Behind the door of a 415 V busbar box two of these guards hang side by side, so that inspectors see the joints but a 12 mm finger can't reach live metal until a tool has been used. From the box's centre, each hangs on four M6 studs, 300 × 300 mm apart and centred 209 to one side, whose weld flanges are 7.5 across; steel ledges level with its rear face end 166 above and below and 426.4 to either side except at the corners, 95 from live metal, and a bow handle with M6 threads at 96 centres is to be fitted. It comes straight out past the door's hinge leaves, 419.8 from the centre, and over the door stay, 166.9 below it, while the nearest live bolt head is 13.8 behind; the box works at -5 to 40 °C, and we build in 2,000 a year.

Inspectors have to see through it and fingers mustn't pass it, so each guard is a flat sheet of clear flame-retardant polycarbonate, 4 thick. Flat sheet needs only a router, and the protective film stays on while it is cut.

At 412 × 320 the two guards are 6 apart, 6 from the long ledges and 11.4 from the end ones, all less than a finger; the wider corners rely on distance. They still pass the hinge leaves by 4.8 and the stay by 6.9 on the way out.

The stud holes are 8.5, which is 1 over the weld flanges. From 20 °C down to -5 the sheet shrinks about 0.4 more than the steel over 300, and the holes allow for it. Nuts on the studs make removal a job for a spanner. Two holes of 6.6 at the middle take the handle.

A firm push can bend the sheet towards the terminals, but it still insulates.

The part in OpenSCAD (millimetres):

```openscad
// Shroud. Its rear face is z = 0.

$fn = 96;

shroud = [412, 320];
shroud_thick = 4;
shroud_corner = 3;
shroud_studs = [300, 300];  // pitches
shroud_hole = 8.5;  // clears the stud's flange, with room for the plastic to grow
handle_pitch = 96;
screw_clearance = 6.6;  // M6, ISO 273

module shroud_profile() {
    difference() {
        offset(r = shroud_corner)
            square([shroud.x - 2 * shroud_corner, shroud.y - 2 * shroud_corner], center = true);

        for (x = [-1, 1], y = [-1, 1])
            translate([x * shroud_studs.x / 2, y * shroud_studs.y / 2])
                circle(d = shroud_hole);

        for (x = [-1, 1])
            translate([x * handle_pitch / 2, 0])
                circle(d = screw_clearance);
    }
}

linear_extrude(height = shroud_thick)
    shroud_profile();
```
